Cables to the moving head of a 3D printer run through plastic drag chains. This piece ends a chain and fixes it to a sheet-metal bracket. The datum is the axis of its joint with the last link.

- Last link: two outer cheeks, 1.2 mm thick and 12.6 mm apart inside, with 4.2 mm holes. Behind each cheek a 30° wide stop lug reaches in to 3.3 mm from the axis.
- The joint may swing only towards the bracket's side, from 1° to 45°.
- Bracket: two M3 fixings, 15 and 23.5 mm from the axis, 5 mm to one side of the chain's middle.
- Loom: 6.6 mm across. It is tied here with a 2.5 mm cable tie, so the chain's movement doesn't pull on the plugs.
- Load: 5 N. The joint flexes at every stroke.
- Outside, the chain is 15 mm wide and 10 mm high.
- Assembled by hand, without tools. 40,000 a year.

The link has to snap on by hand and then swing at each stroke, which asks for a tough, springy plastic that slides well: PA6, moulded.

Two inner cheeks, 1.2 mm thick, run between the link's cheeks with 0.2 mm of play a side. Each carries a 4 mm pin that reaches 0.8 mm into the link's hole. The pins' tips are sloped, so the link's cheeks ride up them and spring shut.

A notch in each inner cheek takes the link's stop lug. Its two flanks end the swing at 1° and 45°, so no separate stops are needed.

Behind the joint the side walls thicken to 2.6 mm and run to 27 mm. A 1.5 mm floor between them lies on the bracket and has two 3.2 mm holes; it is open above, for the driver. Nearer the joint a short roof bridges the walls. Two slots in it, 8.4 mm from the axis, let a cable tie hold the loom against it.

CAD program (CadQuery, mm):

```python
"""Chain pin end."""

import math
import cadquery as cq

TIE_W = 2.5
CHAIN_H = 10
CHAIN_W = 15
CHEEK = 1.2
CHEEK_GAP = 0.2
BAR = 1.2
PIN_D = 4
PIN_GRIP = 0.8
LINK_CAMBER, LINK_SWING, STOP_R, STOP_ANGLE = 1, 45, 3.3, 30  # a joint bends one way only, between these angles; its play takes up the camber under load
END_SCREWS, END_L, END_FLOOR, END_ROOF, END_TIE, LOOM_D = (15, 23.5), 27, 1.5, (4.2, 11.2), 8.4, 6.6


def polar(r, degrees):
    return r * math.cos(math.radians(degrees)), r * math.sin(math.radians(degrees))


CHEEK_OUT = CHAIN_W / 2 - CHEEK
CHEEK_IN = CHEEK_OUT - CHEEK_GAP - CHEEK
HORN = 3  # a link's thick middle ends this far from each pin

r = CHAIN_H / 2
flanks = (180 - STOP_ANGLE / 2, 180 + STOP_ANGLE / 2)
inner = cq.Workplane("XY", origin=(0, 0, CHEEK_IN))

middle = (
    inner.moveTo((HORN + END_L) / 2, 0)
    .rect(END_L - HORN, CHAIN_H)
    .extrude(CHAIN_W / 2 - CHEEK_IN)
    .cut(inner.circle(r + CHEEK_GAP).extrude(CHAIN_W / 2 - CHEEK_IN))
)

notch = (
    inner.polyline([(0, 0), polar(CHAIN_H, LINK_SWING - flanks[0]), polar(CHAIN_H, LINK_CAMBER - flanks[1])])
    .close()
    .extrude(CHEEK)
    .cut(inner.circle(STOP_R - 0.3).extrude(CHEEK))
)
cheek = (
    inner.circle(r)
    .extrude(CHEEK)
    .union(inner.moveTo(3.5, 0).rect(7, CHAIN_H).extrude(CHEEK))
    .cut(notch)
)

ramp = (
    cq.Workplane("XZ")
    .polyline([(-PIN_D / 2 - 0.1, CHEEK_OUT - 0.15), (1, CHAIN_W / 2), (-PIN_D / 2 - 0.1, CHAIN_W / 2)])
    .close()
    .extrude(PIN_D, both=True)
)
pin = inner.circle(PIN_D / 2).extrude(CHEEK_OUT + PIN_GRIP - CHEEK_IN).cut(ramp)  # the next link's cheek rides up it

side = middle.union(cheek).union(pin)

floor_start = END_SCREWS[0] - 3.5
floor = (
    cq.Workplane("XY")
    .box(END_L - floor_start, END_FLOOR, 2 * CHEEK_IN, centered=(False, False, True))
    .translate((floor_start, -r, 0))
)
roof = (
    cq.Workplane("XY")
    .box(END_ROOF[1] - END_ROOF[0], BAR, 2 * CHEEK_IN, centered=(False, False, True))
    .translate((END_ROOF[0], r - BAR, 0))
)

screws = cq.Workplane("XZ").pushPoints([(u, 0) for u in END_SCREWS]).circle(3.2 / 2).extrude(r)
tie_z = (LOOM_D / 2 + CHEEK_IN) / 2
ties = (
    cq.Workplane("XZ")
    .pushPoints([(END_TIE, -tie_z), (END_TIE, tie_z)])
    .rect(TIE_W + 0.3, CHEEK_IN - LOOM_D / 2)
    .extrude(-r)
)

result = (
    floor.union(side)
    .union(side.mirror("XY"))
    .union(roof)
    .cut(screws)
    .cut(ties)
)
```
